Inside our hoist cylinder, rope sheaves stand on the head plate and on the piston, facing each other. Two rods on the head plate must stop the piston before the sheaves meet. Design the rod; we use 300 a year.

Take the head plate's inner face as datum. Its sheaves reach 56.5 mm from it, and the piston's reach 56.5 mm from the piston's face. The rods stand 51 mm either side of the cylinder's axis, in M8 holes threaded 14 mm deep. Beside one of them, an axle's end comes within 9.5 mm of the rod's centre line, 3 to 20 mm above the datum. Each rod carries a bought buffer, 25 mm across and 10 mm thick, with an M6 stud 12 mm long. With the full load hanging and no air in the barrel, the piston presses on the pair with 5.9 kN. Every extra millimetre lengthens the barrel.

The sheaves need 56.5 + 56.5 = 113 mm between the faces. A rod of 111 mm with its 10 mm buffer stops the piston at 121 mm, so 8 mm is left for the buffer to give.

The rod is 16 mm thick, which clears the axle's end by 1.5 mm. Half of 5.9 kN presses on the shoulder round the M8 stud, an area of 151 mm²: about 20 MPa. Aluminium is ample for that and keeps the weight down.

It is turned from bright bar. One end has a 12 mm long M8 stud with a relief at the shoulder, so that the shoulder seats flat on the head plate and the thread carries no thrust. The other end is tapped M6, 14 mm deep, for the buffer's 12 mm stud.

The part in CadQuery (millimetres):

```python
"""Stop rod."""

from math import radians, tan
import cadquery as cq

# threads: d, pitch, core
M6 = (6, 1, 5)
M8 = (8, 1.25, 6.8)

LIFT_UP = 450
LIFT_DOWN = 1050
FALLS = 4  # rope tackle
BARREL_L = 588
HEAD_HALF = 14
SPIGOT_L = 16
HEAD_FACE = HEAD_HALF + SPIGOT_L
TAIL_AT = HEAD_HALF + BARREL_L
PISTON_L = 50
BUFFER_L = 10
STUD_L = 12
PISTON_AT = TAIL_AT - SPIGOT_L - BUFFER_L - PISTON_L - LIFT_UP / FALLS
ROD_D, ROD_L = 16, PISTON_AT - LIFT_DOWN / FALLS - BUFFER_L - HEAD_FACE
RELIEF = 3  # width of thread reliefs


def turned(outline):
    """Revolves (radius, z) corners about z."""
    return cq.Workplane("XZ").polyline(outline).close().revolve(360, (0, 0, 0), (0, 1, 0))


def stud(thread, shoulder, length):
    """Outline of a threaded end, from its relief at the shoulder to its chamfered tip."""
    d, pitch, core = thread
    way, root = length / abs(length), core / 2 - 0.3
    edge, tip = d / 2 - root, shoulder + length
    return [(root, shoulder), (root, shoulder + way * RELIEF), (d / 2, shoulder + way * RELIEF), (d / 2, tip - way * edge), (root, tip)]


def tapped(top, thread, length, point=140):
    """Tapped hole going down from the top, with the drill's point."""
    d, pitch, core = thread
    r = core / 2
    depth = length + 2 * pitch
    return turned([
        (0, top),
        (d / 2, top),
        (d / 2, top - length),
        (r, top - length),
        (r, top - depth),
        (0, top - depth - r * tan(radians(90 - point / 2))),
    ])


ROD_OUTSIDE = [*stud(M8, 0, -STUD_L)[::-1], (ROD_D / 2, 0), (ROD_D / 2, ROD_L - 0.5), (ROD_D / 2 - 0.5, ROD_L)]

stop = turned([(0, -STUD_L), *ROD_OUTSIDE, (0, ROD_L)])
stop = stop.cut(tapped(ROD_L, M6, STUD_L + 2))

result = stop
```
